This is the jaw that stays still in a small drill press vise. It stands on two flat rails with its back against a machined upright, 70 mm wide and 28 mm high above the rails. One M6 x 16 cap screw comes through the upright on the centreline, 15.75 mm above the rails, and projects 5 mm from it.

The opposite jaw is 80 mm wide and 31.5 mm high, with a ledge for thin plate 28 mm above the rails and 3.5 mm deep. Plate has to lie level across the two. This jaw must also locate round bar of 6 to 14 mm standing on end.

Grip reaches 2.5 kN, at worst 29.75 mm above the rails, and drilling adds 1,500 N downwards. Steel work is clamped daily among chips and cutting oil. 4,000 a year.

Daily clamping of steel needs a hard face, so I use C45 flat bar, sawn, milled, hardened and ground. Width, height and the 3.5 mm step copy the opposite jaw, so plate lies level.

The thickness follows from the screw and the groove, which meet on the centreline. The tapped hole is 8 mm deep with its core, for 5 mm of screw. The upright 90 degree groove has a 6 mm mouth and, with its rounded root, is 2 mm deep. In 11 mm of steel that leaves 1 mm between them, so the core hole is finished with a flat end mill: a twist drill's point, 1.5 mm long, would break into the groove. Bars up to about 8 mm sit on the groove's flanks, thicker ones on its edges.

One screw is enough. The grip acts 1.75 mm above the upright's top, and the screw sits 12.25 mm below that edge, so it is pulled with 2,500 x 1.75 / 12.25 = 0.36 kN. Both lower edges are chamfered by 1.5 mm.

CAD program (CadQuery, mm):

```python
"""Fixed jaw."""

import cadquery as cq

JAW_W, JAW_H = 80, 31.5
FIXED_T = 11
STEP = 3.5
FIXED_VEE = 3
FIXED_VEE_R = 2.5
FIXED_HEEL = 1.5
SCREW_D = 6
SCREW_PITCH = 1
JAW_TAP_DEPTH = 6.5
JAW_CORE_DEPTH = 8
CORE_D = SCREW_D - SCREW_PITCH

jaw = (
    cq.Workplane("XZ")
    .polyline([(FIXED_HEEL, 0), (FIXED_T - FIXED_HEEL, 0), (FIXED_T, FIXED_HEEL), (FIXED_T, JAW_H - STEP),
               (FIXED_T - STEP, JAW_H - STEP), (FIXED_T - STEP, JAW_H), (0, JAW_H), (0, FIXED_HEEL)])
    .close()
    .extrude(JAW_W / 2, both=True)
)

# upright V-groove
vee = (
    cq.Workplane("XY")
    .polyline([(FIXED_T - FIXED_VEE, 0), (FIXED_T, -FIXED_VEE), (FIXED_T, FIXED_VEE)])
    .close()
    .extrude(JAW_H)
    .edges("|Z").edges("<X")
    .fillet(FIXED_VEE_R)
)
jaw = jaw.cut(vee)

# tapped M6
jaw = jaw.faces("<X").workplane(origin=(0, 0, JAW_H / 2)).hole(SCREW_D, JAW_TAP_DEPTH)
jaw = jaw.faces("<X").workplane(origin=(0, 0, JAW_H / 2)).hole(CORE_D, JAW_CORE_DEPTH)

result = jaw
```
